- Hangs on the line of a drone's winch and lowers a 2 kg carton to the ground.
- It must let go of the carton by itself once the ground carries it, with no power or signal at the hook.
- Carton handle: a level bar 5 mm thick.
- Line: braided, 0.8 mm, ending in a stopper knot. The line must not chafe.
- Home position: drawn up into a fixed sleeve of 20.8 mm bore, which ends in a 45° cone narrowing to about 6 mm. The bar's underside then lies 32 mm below the hook's top.
- The winch can pull with 52 N.
- Empty, it must keep the line straight in wind and under rotor wash.
- It lands on paving and wet grass. 150 a year.

No power at the hook means that gravity must do the releasing. I cut a 6 mm slot that starts on the axis and rises outward at 45°. Under load the bar lies in its lower end. When the carton stands on the ground the hook sinks, the slot's sloping roof meets the bar, and the hook slides off sideways.

It also has to be heavy for its size and survive paving, so it is one piece of 303 stainless, about 70 g, turned from both ends. At 20 mm diameter it has 0.8 mm of play in the sleeve, and its 45° top centres it against the cone. Beside the slot's end 7 mm of solid metal remains, ample for 52 N.

The line enters through a 2 mm hole whose mouth is flared to 3.5 mm and tumbled smooth. Its knot sits in a 5 mm cross hole 10 mm down, where it can be inspected and retied. The lower end tapers so that it slips off grass and edges.

The model, in FreeCAD:

```python
"""Hook. The handle hangs in the slot's end; once the ground takes the parcel, the slanted roof cams the sinking hook off it."""

import math
import FreeCAD as App
import Part
from FreeCAD import Vector

HOOK_D = 20
HOOK_H = 40
HOOK_SLOT = 6
HOOK_SLOT_Z = -29
HOOK_SLANT = 45
KNOT_D, KNOT_Z, LINE_BORE, LINE_MOUTH = 5, -10, 2, 3.5  # the mouth is flared at 60 degrees and tumbled smooth, so that it spares the line


def half_section(points):
    """The sketch of a turned piece from (diameter, z) pairs."""
    corners = [Vector(d / 2, 0, z) for d, z in points]
    return Part.Face(Part.makePolygon(corners + corners[:1]))


HOOK_OUTSIDE = [(6, 0), (HOOK_D, (6 - HOOK_D) / 2), (HOOK_D, 5 - HOOK_H), (HOOK_D - 10, -HOOK_H)]
MOUTH_DEPTH = LINE_MOUTH / 2 / math.tan(math.radians(30))

hook = half_section([(0, 0), *HOOK_OUTSIDE, (0, -HOOK_H)]).revolve(Vector(0, 0, 0), Vector(0, 0, 1), 360)

r = HOOK_SLOT / 2
slot_wire = Part.Wire([
    Part.LineSegment(Vector(0, -HOOK_D, -r), Vector(HOOK_D, -HOOK_D, -r)).toShape(),
    Part.Arc(Vector(HOOK_D, -HOOK_D, -r), Vector(HOOK_D + r, -HOOK_D, 0), Vector(HOOK_D, -HOOK_D, r)).toShape(),
    Part.LineSegment(Vector(HOOK_D, -HOOK_D, r), Vector(0, -HOOK_D, r)).toShape(),
    Part.Arc(Vector(0, -HOOK_D, r), Vector(-r, -HOOK_D, 0), Vector(0, -HOOK_D, -r)).toShape(),
])
slot = Part.Face(slot_wire).extrude(Vector(0, 2 * HOOK_D, 0))
slot.rotate(Vector(0, 0, 0), Vector(0, 1, 0), -HOOK_SLANT)
slot.translate(Vector(0, 0, HOOK_SLOT_Z))

knot = Part.makeCylinder(KNOT_D / 2, 2 * HOOK_D, Vector(0, -HOOK_D, KNOT_Z), Vector(0, 1, 0))
bore = Part.makeCylinder(LINE_BORE / 2, -KNOT_Z, Vector(0, 0, KNOT_Z))
mouth = Part.makeCone(LINE_MOUTH / 2, 0, MOUTH_DEPTH, Vector(0, 0, 0), Vector(0, 0, -1))

result = hook.cut(slot).cut(knot).cut(bore).cut(mouth).removeSplitter()
Part.show(result)
```
